- Carries two of the four motors of a racing quadcopter. The same piece, turned round, must serve the other end.
- Datum: centre of the craft, x outward. The two pieces meet at x = 0.
- Motors at (76, ±76): four M3 screws on a 16 mm circle, lying along x and y. A screw head 4 mm across in the middle must be reachable from below. The turning rotor is 28.2 mm across.
- Bottom plate beneath: M3 screws at (15.25, ±15.25), and at (24, ±24), where press nuts need 4.2 mm holes.
- Cage feet on top: M3 screws at (37.2, ±12.5).
- A battery strap 15 mm wide wraps the middle at x = 0, inner faces at y = ±13.
- Load: 15 N upward at each motor.
- It is the part most often broken, so a low price comes before stiffness.
- 4,000 a year, outdoors.

Price comes first, so this is phenolic laminate, routed from 4 mm sheet as one flat boomerang that is symmetrical about x. Inner corners are 1.2 mm or larger, so a 2 mm cutter can pass.

Each arm runs at 45 degrees, 15 mm wide. That width begins at the root, about 60 mm from the motor, where the stress is 15 x 60 / 40 mm³ = 23 MPa against about 100 MPa. With the root held, the tip rises 1.9 mm at full thrust, taking 7 GPa; that is the price of the cheap sheet.

Toward the motor the arm flares into a pad 31 mm across, with shallow notches in its rim. The pad's lobes reach 1.4 mm beyond the rotor, so they meet a wall before it does. The floors of the notches lie 1.2 mm inside the rotor's edge, so a twig or rod less than about 17 mm thick can still touch the rotor between two lobes. Behind the outer lobes, where the pad reaches only 13 mm to either side, even a post up to about 95 mm thick can touch it. An 8 mm centre hole lets a driver reach the motor's end screw.

The inner edge stops 0.2 mm short of x = 0, so two plates never bind. Half notches at both ends of that edge take the strap.

The part in build123d (millimetres):

```python
"""Arm plate. Two arms in one boomerang; the front one is the rear one turned round."""

from math import cos, radians, sin, tan
from build123d import *

WHEELBASE = 215
ARM_L, ARM_W, ARM_T, ARM_ANGLE = WHEELBASE / 2, 15, 4, 45
STRAP_NOTCH = 8
STRAP_Y = 13
SPLIT = 0.4  # gap between the two arm plates
FLARE = [(78, ARM_W / 2), (92, 12.3), (ARM_L, 13.3)]  # along the arm, half width; the last pair is not used, the pad's rim takes over there at 13
TIP_R, TIP_NOTCH_R = 15.5, 13
TIP_LOBES = [(-84, -43), (-17, 17), (43, 84)]  # degrees about the motor
LOBE_FLANK = 5
NOSE_X, NOSE_Y, WAIST_X, WAIST_Y = 42.5, 17.5, 38.5, 25
NOTCH_X, NOTCH_Y = 32, 7
WINDOW_X, WINDOW = 16, (12, 14, 3)  # under the boards
ROOT_SCREW, FOOT_X = 24, 37.2
CLEAR_M3 = 3.2
PRESS_NUT_HOLE = 4.2
SHAFT_HOLE = 8
STACK = 30.5  # standard board pattern, M3 on a 30.5 square
RAIL_T = 5
RAIL_GAP = 20
RAIL_Y = (RAIL_GAP + RAIL_T) / 2
MOTOR_PCD = 16  # standard motor pattern, four M3 on a 16 circle


def polar(r, angle):
    return r * cos(radians(angle)), r * sin(radians(angle))


def on_arm(along, across, angle=ARM_ANGLE):
    """A point given along and across the arm that points at that angle."""
    c, s = polar(1, angle)
    return along * c - across * s, along * s + across * c


def rounded(corners):
    """The face inside corners (x, y, radius)."""
    points, bends = [Vector(c[:2]) for c in corners], []
    for k, (corner, (*_, r)) in enumerate(zip(points, corners)):
        back, on = (points[k - 1] - corner).normalized(), (points[(k + 1) % len(points)] - corner).normalized()
        half = radians(back.get_angle(on) / 2)
        bends.append([corner + back * (r / tan(half)), corner + (back + on).normalized() * (r / sin(half) - r), corner + on * (r / tan(half))] if r else [corner])
    with BuildSketch(mode=Mode.PRIVATE) as s:
        with BuildLine():
            add([Edge.make_three_point_arc(*bend) for bend in bends if len(bend) > 1] + [Edge.make_line(a[-1], b[0]) for a, b in zip(bends, bends[1:] + bends[:1])])
        make_face()
    return s.sketch if s.face().normal_at().Z > 0 else Sketch([-s.face()])


MOTOR_XY = [on_arm(ARM_L, 0, angle) for angle in (ARM_ANGLE, -ARM_ANGLE)]
MOTOR_SCREWS = [polar(MOTOR_PCD / 2, 90 * k) for k in range(4)]
SIDE_V = ARM_W / 2 / cos(radians(ARM_ANGLE))
STRAP_CORNERS = [(STRAP_NOTCH, STRAP_NOTCH + SIDE_V, 2), (STRAP_NOTCH, STRAP_Y, 1.2)]

tip = []
for start, end in TIP_LOBES:
    for r, angle, corner in ((TIP_NOTCH_R, start - LOBE_FLANK, 1.2), (TIP_R, start, 1), (TIP_R, end, 1), (TIP_NOTCH_R, end + LOBE_FLANK, 1.2)):
        tip.append((*polar(r, angle), corner))
        if (r, angle) == (TIP_R, start):
            tip.append((*polar(TIP_R / cos(radians((end - start) / 4)) ** 2, (start + end) / 2), 10))
tip = [(*on_arm(ARM_L + u, v), r) for u, v, r in tip]
flare = lambda side: [(*on_arm(u, side * v), 30) for u, v in FLARE[:-1]]
half = [(NOTCH_X, NOTCH_Y, 2), (NOSE_X, NOTCH_Y, 2), (NOSE_X, NOSE_Y, 8), (WAIST_X, WAIST_Y, 5), (WAIST_X, WAIST_X - SIDE_V, 3),
        *flare(-1), *tip, *flare(1)[::-1], *STRAP_CORNERS, (SPLIT / 2, STRAP_Y, 1)]
with BuildPart() as p:
    with BuildSketch():
        add(rounded(half + [(x, -y, r) for x, y, r in half[::-1]]))
        with Locations(*MOTOR_XY):
            Circle(SHAFT_HOLE / 2, mode=Mode.SUBTRACT)
            with Locations(*MOTOR_SCREWS):
                Circle(CLEAR_M3 / 2, mode=Mode.SUBTRACT)
        with Locations(*[(x, side * y) for x, y in ((STACK / 2, STACK / 2), (FOOT_X, RAIL_Y)) for side in (1, -1)]):
            Circle(CLEAR_M3 / 2, mode=Mode.SUBTRACT)
        with Locations((ROOT_SCREW, ROOT_SCREW), (ROOT_SCREW, -ROOT_SCREW)):
            Circle(PRESS_NUT_HOLE / 2, mode=Mode.SUBTRACT)
        with Locations((WINDOW_X, 0)):
            RectangleRounded(*WINDOW, mode=Mode.SUBTRACT)
    extrude(amount=ARM_T)

result = p.part
```
